Below the upright boards of a substation's front wall lie three horizontal cladding boards, 138 mm apart from middle to middle. Each board's ends stand in two upright steel channels whose backs are 715 mm apart. The channels are 1.5 mm thick inside that span, with a clear slot of 20.5 mm and a front lip 24 mm wide. A 3.5 mm wood screw comes from behind at each end, 42 mm in from the channel's back, and bites 14.5 mm deep. Seen from the front, the left screw sits 25 mm above the board's middle line and the right one 25 mm below it. The boards face rain, sun and frost, and should match cladding boards 95 mm wide. The maker needs 600 a year.

Pine matches the rest of the cladding and takes treatment and stain. A planed board is sawn to length, bevelled and drilled.

The section is 95 x 20 mm, which leaves 0.5 mm of play in the slot, so the board slides in by hand. At the 138 mm pitch, 43 mm stay open between boards. The length is 708 mm: each end stops 2 mm short of the channel's floor, so the end grain doesn't touch wet steel. The lip still covers 20.5 mm of it.

The front's long edges have 3 mm bevels. The face has no holes. Two blind pilots of 2.2 mm enter from the back, 38.5 mm from the ends and 25 mm to either side of the middle line. They are 16.5 mm deep for a bite of 14.5 mm, and nearly 3 mm of wood remains in front of the drill's tip.

CAD program (OpenSCAD, mm):

```openscad
// Wide lying slat. It is drawn upright: on the wall, seen from the front, z runs to the right and x runs down.

$fn = 96;

SLAT_W = 95;
SLAT_T = 20;
SLAT_EDGE = 3;
SLAT_END = 3.5;  // a slat's end, from its rail's outside: the end grain stays off the rail's floor
WIDE_FIELD = [5, 141];  // count, pitch
LYING_PAST = 28;
SLAT_PILOT = [2.2, 16.5];  // diameter, depth
SLAT_SCREW_IN = 42;
LYING_SCREW_OFF = 25;
eps = 0.01;

// Evenly spaced places about a middle.
function row(count, pitch, middle = 0) =
    [for (k = [0 : count - 1]) middle + (k - (count - 1) / 2) * pitch];

function field_width(field) = (field[0] - 1) * field[1] + SLAT_W;

// A planed board along z, its back on y = 0.
module slat(length) {
    linear_extrude(length)
        polygon([
            [-SLAT_W / 2, 0],
            [-SLAT_W / 2, -SLAT_T + SLAT_EDGE],
            [-SLAT_W / 2 + SLAT_EDGE, -SLAT_T],
            [SLAT_W / 2 - SLAT_EDGE, -SLAT_T],
            [SLAT_W / 2, -SLAT_T + SLAT_EDGE],
            [SLAT_W / 2, 0]
        ]);
}

// Blind holes for the screws in a slat's back, at these x and z.
module pilots(spots) {
    d = SLAT_PILOT[0];
    depth = SLAT_PILOT[1];
    for (spot = spots)
        translate([spot[0], 0, spot[1]])
            rotate([90, 0, 0])
                rotate_extrude()
                    polygon([[0, -eps], [d / 2, -eps], [d / 2, depth], [0, depth + 0.3 * d]]);
}

// A slat between two rails, with the x of its lower and its upper screw.
module railed_slat(low, high, screws = [0, 0]) {
    length = high - low - 2 * SLAT_END;
    heights = row(2, high - low - 2 * SLAT_SCREW_IN, length / 2);
    difference() {
        slat(length);
        pilots([for (i = [0, 1]) [screws[i], heights[i]]]);
    }
}

railed_slat(0, field_width(WIDE_FIELD) + 2 * LYING_PAST, [-LYING_SCREW_OFF, LYING_SCREW_OFF]);
```
